A gas port on our purifier needs its female nut. Zero is the tip of the fixed sealing bead, and forward is towards the incoming fitting. Behind the bead is a head 18.8 mm across whose back face lies at −3.2 mm, on a 15.2 mm neck with a 0.3 mm root fillet. The nut turns and slides on that neck and pulls on the head. In front lies a gasket, 19.8 mm across and 0.8 mm thick, which the nut must centre. The incoming male has a 7/8-14 UNF thread (22.23 × 1.814 mm), and the standard puts the nut's mouth at +14.2 mm. Sealing takes 16 to 30 kN, tightened by spanner, and joints are remade, so the thread must not seize. A helium probe has to be able to find a leak at the gasket. The nut stays outside the gas, at 5 to 50 °C, with one bake at 150 °C. Quantity: 4,000 a year.

At 30 kN the back wall is the weak place. I make it 3 mm thick with a 0.6 mm root radius. Shear at the head's edge is 30,000 / (π × 18.8 × 3) = 169 MPa, and with bending I estimate 360 MPa. That calls for strain-hardened 316 bar of 515 MPa yield. Hexagon bar, 27 mm across flats, gives the spanner faces without milling.

With the wall, the nut is 20.4 mm long. Its 15.5 mm back bore runs on the neck, chamfered to clear the root fillet. The thread goes 13 mm deep and stops 0.4 mm short of the gasket, so the gasket sits in a plain 20.4 mm bore with 0.3 mm around it. A 2 mm hole through one flat, level with the bead's tip, lets the probe reach the gasket. The back end is a round 26 mm boss. Silver plating in the thread prevents galling.

The model, in CadQuery:

```python
"""Nut. Z = 0 is its back face, 6.2 mm behind the bead's tip when the nut bears on the head; +Z is forward."""

from math import cos, radians, tan
import cadquery as cq

EDGE = 0.3
THREAD_D = 22.23
MOUTH_TO_BEAD = 14.2  # a standard male holds by four turns
NUT_AF = 27
BACK_BORE = 15.5
HEAD_L = 3.2  # bears the sealing load of 16 to 30 kN
NUT_WALL, NUT_ROOT_R = 3, 0.6  # bears the sealing load
NUT_L = NUT_WALL + HEAD_L + MOUTH_TO_BEAD
BOSS_D, BOSS_H = 26, 2.5
NUT_MINOR = 20.4  # centres the gasket
NUT_THREAD_L = 13  # ends 0.4 before the gasket
TEST_D = 2
TEST_Z = NUT_WALL + HEAD_L
NUT_CHAMFER = 30


def corner_d(af):
    return af / cos(radians(30))


def rim(part, d, z):
    """The round edge of diameter d at height z."""
    circles = part.edges("%CIRCLE")
    return circles.filter(lambda e: abs(2 * e.radius() - d) < 0.01 and abs(e.Center().z - z) < 0.01).vals()


def hexagon(af, z0, z1, angle):
    """Hexagon bar, its corners chamfered down to the flats at both ends."""
    flat, corner = af / 2 - 0.1, corner_d(af) / 2 + 0.1
    drop = (corner - flat) * tan(radians(angle))
    bar = cq.Workplane("XY").workplane(offset=z0).polygon(6, corner_d(af)).extrude(z1 - z0)
    turned = (
        cq.Workplane("XZ")
        .polyline([(0, z0), (flat, z0), (corner, z0 + drop), (corner, z1 - drop), (flat, z1), (0, z1)])
        .close()
        .revolve(360, (0, 0, 0), (0, 1, 0))
    )
    return bar.intersect(turned)


nut = (
    hexagon(NUT_AF, BOSS_H, NUT_L, NUT_CHAMFER)
    .union(cq.Workplane("XY").circle(BOSS_D / 2).extrude(BOSS_H))
    .faces(">Z").workplane().cboreHole(BACK_BORE, NUT_MINOR, NUT_L - NUT_WALL)
    .faces(">Z").workplane().hole(THREAD_D, NUT_THREAD_L)
)
nut = nut.newObject(
    rim(nut, BOSS_D, 0) + rim(nut, BACK_BORE, 0) + rim(nut, BACK_BORE, NUT_WALL)
    + rim(nut, THREAD_D, NUT_L)
).chamfer(EDGE)
nut = nut.newObject(rim(nut, NUT_MINOR, NUT_WALL)).fillet(NUT_ROOT_R)

# leak test hole, beside the gasket
nut = nut.cut(cq.Workplane("XZ", origin=(0, 0, TEST_Z)).circle(TEST_D / 2).extrude(NUT_AF))

result = nut
```
